The part links a ball nut to the vertical plate that carries a palletizer's lifting arm. All of the lift passes through it: 3.4 kN steady, 10.5 kN at the drive's peak.

Datum: the screw's axis, and the nut's flange face as height 0.
- The nut's Ø63 body passes upward through the part. Its flange bears from below with eight M8 screws on a 78 circle, at 15 and 45 degrees either side of the line parallel to the plate.
- The plate's face stands 52 from the axis. It has four screw holes for M10, 98 apart across and 30 apart in height, centred at height 27.5.
- Two Ø10 dowels, 50 apart at height 27.5, locate the part on the plate and carry the lift. Each hole must lie within a 0.02 zone.
- Indoor, dusty. 60 pieces a year.

Friction under four screws shouldn't be what holds up an arm, so the dowels take the lift in shear: 10.5 kN over two 10 mm pins is 67 MPa. The 52 mm offset also tries to peel the part off the plate. At peak, 10.5 × 52 / 30 / 2 puts about 9 kN on each M10 of the loaded row.

A block of S235, 120 × 90 × 55, covers both patterns. It is sawn from bar and milled, with the 63 bore made first and the mounting face cut from it, since the distance and parallelism between them keep the screw from binding. The underside, where the flange bears, is faced in the same clamping as the bore, so that it is square to it. Between bore and face 20.5 mm of steel remains. The dowel holes are 18 deep and the M10 threads 21. The M8 threads are 14 deep from below. Blackening leaves the fits alone.

CAD program (CadQuery, mm):

```python
"""Nut housing."""

import math
import cadquery as cq

ORIGIN = (0, 0, 0)


def ring(circle, count, start=0, at=(0, 0)):
    """Points on a bolt circle."""
    turns = [math.radians(start + 360 * k / count) for k in range(count)]
    return [(at[0] + circle / 2 * math.cos(t), at[1] + circle / 2 * math.sin(t)) for t in turns]


PITCH = {4: 0.7, 5: 0.8, 6: 1, 8: 1.25, 10: 1.5, 12: 1.75, 16: 2}
LEAD_IN = 0.5
X_GUIDE_HEIGHT = 45
Z_GUIDE_HEIGHT = 48
SEAT_T = 12
UPRIGHT_H = 120
X_PLATE_T = 16
X_PLATE_Y = -SEAT_T - X_GUIDE_HEIGHT
UPRIGHT_BACK = X_PLATE_Y - X_PLATE_T
UPRIGHT_FRONT = UPRIGHT_BACK - UPRIGHT_H
Z_RAIL_Y = UPRIGHT_FRONT - SEAT_T
SCREW_Y = -201
SADDLE_BACK = Z_RAIL_Y - Z_GUIDE_HEIGHT
NUT_D = 63
NUT_CIRCLE = 78
NUT_HOLES = [p for start in (15, 45, 135, 165) for p in ring(NUT_CIRCLE, 2, start)]
HOUSING, HOUSING_HOLES, HOUSING_DOWELS = (120, 90, 55), (98, 30), (-25, 25)  # two dowels carry the lift
DOWEL_D = 10


def blind_threads(points, d, depth):
    """Tapped to depth, drilled four pitches further."""
    return points.cboreHole(d - PITCH[d], d, depth, depth + 4 * PITCH[d])


HOUSING_FACE = SADDLE_BACK - SCREW_Y


def make_nut_housing():
    housing = (
        cq.Workplane("XY", origin=(0, HOUSING_FACE, 0))
        .box(*HOUSING, centered=(True, False, False))
        .faces("<Z").workplane(origin=ORIGIN)
        .hole(NUT_D)
        .faces("<Z").edges("%CIRCLE").chamfer(LEAD_IN)
    )
    housing = blind_threads(housing.faces("<Z").workplane(origin=ORIGIN).pushPoints(NUT_HOLES), 8, 14)

    middle = (0, HOUSING_FACE, HOUSING[2] / 2)
    housing = blind_threads(housing.faces("<Y").workplane(origin=middle).rarray(*HOUSING_HOLES, 2, 2), 10, 21)
    return (
        housing.faces("<Y").workplane(origin=middle)
        .pushPoints([(x, 0) for x in HOUSING_DOWELS])
        .hole(DOWEL_D, 18)
    )


result = make_nut_housing()
```
